Design the pivot on which a drone's arm folds by hand. Heights are from the middle of the joint. The frame's boss holds two lined bushes of 12 mm bore, which reach from 14 to 26 mm above and below the middle. The arm's fork has 12 mm holes in two cheeks, between 26.1 and 33 mm above and below. Outside each cheek is a flat seat, 21 mm across. In flight the rotor bends the joint with 290 N m in the upright plane along the arm; assume that the pivot takes all of it. The arm should turn in the bushes and not in its own aluminium cheeks, and a mechanic must be able to take the joint apart. It sees dust, rain and spray. We build 8,000 joints a year.

The cheeks load the pin as a couple, 59 mm apart: 290 N m / 0.059 m = 4.9 kN each. That force acts about 9.5 mm outside the middle of the bush, so the pin sees 47 N m. On a 12 mm diameter this is about 280 MPa, which rules out soft steel and suits 42CrMo4.

I turn it from bar in one piece with its head. The shank is 11.96 mm and runs free in the bushes. Under the head it grows to 12.02 mm, a light press in the upper cheek, so the pin moves with the arm and all wear stays in the bushes. The head is 19 mm across and sits on the upper seat. Below the lower seat a groove of 11.5 by 1.1 mm takes a standard 12 mm circlip. With the ring off, the pin is driven out upward. A thin nickel coat resists the spray.

The model, in CadQuery:

```python
"""Hinge pin."""

import cadquery as cq

PIN_D = 12
FORK_Z = 26.1
SEAT_Z = 33
PIN_GROOVE, PIN_END = (11.5, 1.1), SEAT_Z + 3.5


def turned(profile):
    """Revolves a profile of (radius, z) about z."""
    return cq.Workplane("XZ").polyline(profile).close().revolve(360, (0, 0), (0, 1))


PIN_R, PIN_SEAT_R = PIN_D / 2 - 0.02, PIN_D / 2 + 0.01  # it is tight in the upper cheek, so that it turns in the bushes only
PIN_PROFILE = [(0, -PIN_END), (PIN_R - 0.6, -PIN_END), (PIN_R, 0.6 - PIN_END), (PIN_R, FORK_Z), (PIN_SEAT_R, FORK_Z + 0.5), (PIN_SEAT_R, SEAT_Z),
               (9.5, SEAT_Z), (9.5, SEAT_Z + 3), (8.7, SEAT_Z + 3.8), (0, SEAT_Z + 3.8)]


def ring_groove(groove, top):
    """For a DIN 471 ring."""
    return turned([(groove[0] / 2, top), (groove[0], top), (groove[0], top - groove[1]), (groove[0] / 2, top - groove[1])])


pin = turned(PIN_PROFILE).cut(ring_groove(PIN_GROOVE, -SEAT_Z))

result = pin
```
